Under a generator's lid, a sheet must carry the fuel tank and keep spilt diesel off the hot parts below. Coordinates are from the cabinet's middle, x toward the engine end, y toward the back.

The cabinet is 776 × 515 mm with 45 mm corners. Its walls have 30 mm inward flanges, with M6 nuts at x ±371, y ±120, and at y ±240.5, x ±110 and ±296.5. The tank hangs through at (−160, 37): body 370 × 340 with 50 mm corners, rim 400 × 370 on a gasket, M6 bolts at ±183, ±168 from its centre. Full, it weighs about 16 kg; allow threefold jolts. A hatch needs an opening 203 (x) by 274 (y), 15 mm corners, at (158, −10). A 20 mm grommet sits at (70, 160). Gas-spring brackets are welded on near both ends at y −169. The lid's 8 mm seal lies round the edge, with a gap at the back from x 60 to 140, where spilt fuel runs off. 3,000 a year.

Seals need flat faces, and the tank, hatch and lid all seal here, so I keep the deck a plain flat sheet without folds. It is 2 mm DC01, laser-cut to the cabinet's outline and powder-coated after the spring brackets are welded on.

The tank's opening is 380 × 350 mm with 55 mm corners. That clears the body by 5 mm and leaves a 10 mm ledge under the rim for the gasket. The four tank bolts fall outside the opening's rounded corners, where there is metal for M6 clinch nuts, so they tighten from above.

A threefold jolt from the full tank is about 470 N. At the left end and the back, the walls' flanges lie close under the tank's edge and take most of it. The weakest place is the 26.5 mm strip between tank and hatch openings, and I would load-test that. Twelve 6.6 mm holes take the screws into the walls.

The part in CadQuery (millimetres):

```python
"""Deck. x and y are from the cabinet's middle, z is up from the floor."""

import cadquery as cq

LENGTH = 776
WIDTH = 515
CORNER = 45
X, Y = LENGTH / 2, WIDTH / 2
WALL_TOP = 755
HATCH_L = 294
HATCH_W = 223
HATCH_R = 25
HATCH_LAP = 10
OPENING = (HATCH_L - 2 * HATCH_LAP, HATCH_W - 2 * HATCH_LAP, HATCH_R - HATCH_LAP)
GRIP_X = 296.5
DECK_T = 2
DECK_INSET = 17
DECK_TOP = WALL_TOP + DECK_T
TANK_X = -160
TANK_Y = 37
TANK_T = 1
TANK_BOLTS = (366, 336)
TANK_TOP = dict(length=368, width=338, corner=49, depth=25, t=TANK_T, crown=12, root=4)
TANK_WELL = (TANK_TOP["length"] + 12, TANK_TOP["width"] + 12, TANK_TOP["corner"] + 6)
RETURN_Y = 160
GROMMET_X = 70
GROMMET_D = 20
CLEAR = {4: 4.5, 5: 5.5, 6: 6.6, 8: 9, 10: 11}  # clearance holes
CLINCH = {5: (6.4, 8.7, 2), 6: (8.7, 11, 4)}  # shank, body, height
BOTH = (-1, 1)

DECK_SCREWS = [*[(s * (X - DECK_INSET), y) for s in BOTH for y in (-120, 120)],
               *[(x, s * (Y - DECK_INSET)) for s in BOTH for x in (-GRIP_X, -110, 110, GRIP_X)]]
HATCH = (158, -10)  # over the valve cover and the fuel cock
TANK = (TANK_X, TANK_Y)
TANK_SCREWS = [(TANK_X + i * TANK_BOLTS[0] / 2, TANK_Y + j * TANK_BOLTS[1] / 2) for i in BOTH for j in BOTH]
GROMMET = (GROMMET_X, RETURN_Y)


def slab(length, width, corner, z0, z1, at=(0, 0)):
    return (
        cq.Workplane("XY", origin=(*at, z0))
        .rect(length, width)
        .extrude(z1 - z0)
        .edges("|Z")
        .fillet(corner)
    )


def window(at, length, width, corner, reach=2):
    return slab(length, width, corner, WALL_TOP - reach, DECK_TOP + reach, at)


opening_l, opening_w, opening_r = OPENING

deck = (
    slab(LENGTH, WIDTH, CORNER, WALL_TOP, DECK_TOP)
    .cut(window(TANK, *TANK_WELL))
    .cut(window(HATCH, opening_w, opening_l, opening_r))  # long side along Y
    .faces(">Z")
    .workplane(origin=(0, 0, DECK_TOP))
    .pushPoints([GROMMET])
    .hole(GROMMET_D)
    .pushPoints(DECK_SCREWS)
    .hole(CLEAR[6])
    .pushPoints(TANK_SCREWS)
    .hole(CLINCH[6][0])
)

result = deck
```
